Design the body of a bracelet clasp: it hooks a ring at one end and hangs on a ring at the other. Both rings are 1.1 mm wire, and the pull between them is 50 N.

Take the gate's pivot as datum, x toward the tail and y away from the mouth. The gate is 2.5 mm thick and turns on a 1.15 mm pin with a 1.6 mm countersunk head and a 0.7 mm tail for riveting. Shut, its tip rests on a face that starts at (−3.8, −3.05) and runs forward and inward at 37°. Its lever leaves the body at +y, reaches y = 4.1, and must stop after 37°, when its rear edge passes (2.3, 1.7). A spring leg presses outward on the body at (−2.4, 1.75).

The whole clasp may be 8 mm wide. It is worn daily in sweat, polished gold in look and low in price; 50,000 a year.

One piece takes the whole pull: hook, spine, two cheeks and tail eye, in a teardrop 14.2 by 6.2 by 3.7 mm. Metal injection moulding in 316 stainless suits such a small shape at 50,000 a year.

A 2.65 mm slot gives the gate 0.15 mm of side play and leaves cheeks of 0.525 mm. Its back wall, at x = 2.3, stops the lever. Its sloping floor seats the spring's leg.

The spine is about 1.6 mm wide, as it bends under the pull; the free limb is about 1.0. At 50 N I estimate about 200 MPa on the inside of the hook's bend and as much at the far end of the eye, against a proof stress of 175. Both will yield at the surface, so it needs a pull test, to show that neither opens or stays stretched.

The hook ends in the 37° ramp, which seats the gate and leads a ring into the bow. The eye's 1.8 mm bore lets its ring lean. One cheek has a 1.2 mm hole for the pin's shank, the other 0.75 mm for its tail, both countersunk.

The part in CadQuery (millimetres):

```python
"""Clasp body."""

from math import asin, cos, degrees, radians, sin, tan
import cadquery as cq

NOSE_X, NOSE_R, NOSE_ANGLE = -8.2, 2.2, 120
TAIL_X, TAIL_W, TAIL_T = 3.3, 2, 1.7
BODY_T, BODY_EDGE_R, FLAT_L = 3.7, 0.5, 2.4
CHEEK_X, CHEEK_RAKE, CHEEK_R = -2.3, 8, 0.8
HOOK_W, HOOK_T, SPINE_EXTRA = 1.3, 1.6, 0.28  # the spine carries the pull, and is wider than the free limb
POINT, POINT_R, RAMP_ANGLE = cq.Vector(-3.8, -3.05), 0.2, 37  # the hook ends in a ramp, which leads the ring inward and seats the gate
EYE_X, EYE_BORE, EYE_WIRE = 4.2, 1.8, 0.9
SLOT_T, SLOT_END, SLOT_FRONT, SLOT_BACK, SLOT_SLOPE = 2.65, -3.5, -1.1, 2.3, 18
ROOM_R = 2.05
PIN_HOLE = 1.2
TAIL_HOLE = 0.75
SINK = 0.2
SPRING_WIRE = 0.4
COIL_R = 1.7
LEG_L = 2.3
LEG_TILT = degrees(asin((ROOM_R - COIL_R - SPRING_WIRE / 2) / LEG_L))  # both legs of the spring lean by this, so that the one on the gate bears by its tip alone


def polar(r, angle):
    return cq.Vector(r * cos(radians(angle)), r * sin(radians(angle)))


def teardrop():
    centre = cq.Vector(NOSE_X + NOSE_R, 0)
    return (
        cq.Workplane("XY")
        .moveTo(NOSE_X, 0)
        .threePointArc(centre + polar(NOSE_R, 180 - NOSE_ANGLE / 4), centre + polar(NOSE_R, 180 - NOSE_ANGLE / 2))
        .tangentArcPoint((TAIL_X, TAIL_W / 2), relative=False)
        .lineTo(TAIL_X, 0)
        .mirrorX()
    )


def slot_outline():
    """The gate's room between the cheeks: open to the mouth side, and through the spine for the lever. The spring's leg bears on its floor."""
    seat = polar(COIL_R + SPRING_WIRE / 2, 90 + LEG_TILT) + polar(LEG_L, 180 + LEG_TILT)
    floor = [(x, seat.y + (x - seat.x) * tan(radians(SLOT_SLOPE))) for x in (SLOT_FRONT, SLOT_END)]
    return [(SLOT_END, -10), (SLOT_BACK, -10), (SLOT_BACK, 4), (SLOT_FRONT, 4), *floor]


def rims(part):
    """The edges along the top and bottom of a piece's upright walls."""
    return part.faces().filter(lambda face: abs(face.normalAt().z) < 0.01).edges("not |Z")


front = cq.Plane(origin=(CHEEK_X, 0, 0), xDir=polar(1, CHEEK_RAKE), normal=(0, 0, 1))

# the hook's loop
loop = (
    teardrop()
    .offset2D(-HOOK_W)
    .extrude(BODY_T, both=True)
    .translate((0, -SPINE_EXTRA, 0))
    .intersect(cq.Workplane(front).moveTo(-5, 0).rect(10, 10).extrude(BODY_T, both=True))
)
# its mouth
gap = loop.union(cq.Workplane(front).moveTo(-0.5, -2.5).rect(1, 5).extrude(BODY_T, both=True))

body = teardrop().extrude(BODY_T, both=True).cut(gap)
body = (
    body.edges("|Z")
    .filter(lambda e: abs(front.toLocalCoords(e.Center()).x) < 0.01 and abs(e.Center().y) > 1)
    .fillet(CHEEK_R)
)

# seen from the side: a thin nose that swells into the cheeks
side = (
    cq.Workplane("XZ")
    .moveTo(NOSE_X - 1, 0)
    .lineTo(NOSE_X - 1, HOOK_T / 2)
    .lineTo(NOSE_X + HOOK_W + 0.1, HOOK_T / 2)
    .spline([(-FLAT_L / 2, BODY_T / 2)], tangents=[(0.3, 0), (2, 0)], scale=False, includeCurrent=True)
    .lineTo(FLAT_L / 2, BODY_T / 2)
    .tangentArcPoint((TAIL_X + 0.1, TAIL_T / 2), relative=False)
    .lineTo(TAIL_X + 0.1, 0)
    .mirrorX()
    .extrude(5, both=True)
)
body = body.intersect(side)

# the hook's free limb stays thin
body = body.cut(
    cq.Workplane("XY")
    .pushPoints([(CHEEK_X - 10, -SPINE_EXTRA - 5, z) for z in (HOOK_T / 2, -HOOK_T / 2 - 2)])
    .box(10, 5, 2, centered=False)
)
body = rims(body).fillet(BODY_EDGE_R)

# the hook's point
mouth = (
    cq.Workplane("XY")
    .polyline([POINT, (NOSE_X, POINT.y), (NOSE_X, -4), (CHEEK_X, -4), (CHEEK_X, -1), POINT + polar(3.5, 180 - RAMP_ANGLE)])
    .close()
    .extrude(BODY_T, both=True)
    .edges(cq.selectors.NearestToPointSelector(POINT.toTuple()))
    .fillet(POINT_R)
)
body = body.cut(mouth)

body = body.cut(cq.Workplane("XY").polyline(slot_outline()).close().extrude(SLOT_T / 2, both=True))

eye = cq.Solid.makeTorus((EYE_BORE + EYE_WIRE) / 2, EYE_WIRE / 2, cq.Vector(EYE_X, 0, 0), cq.Vector(0, 0, 1))
body = body.union(cq.Workplane(obj=eye))

for cheek, hole in (("XY", PIN_HOLE), ("YX", TAIL_HOLE)):
    body = body.copyWorkplane(cq.Workplane(cheek).workplane(offset=BODY_T / 2)).cskHole(
        hole, hole + 2 * SINK, 90, depth=BODY_T / 2
    )

result = body
```
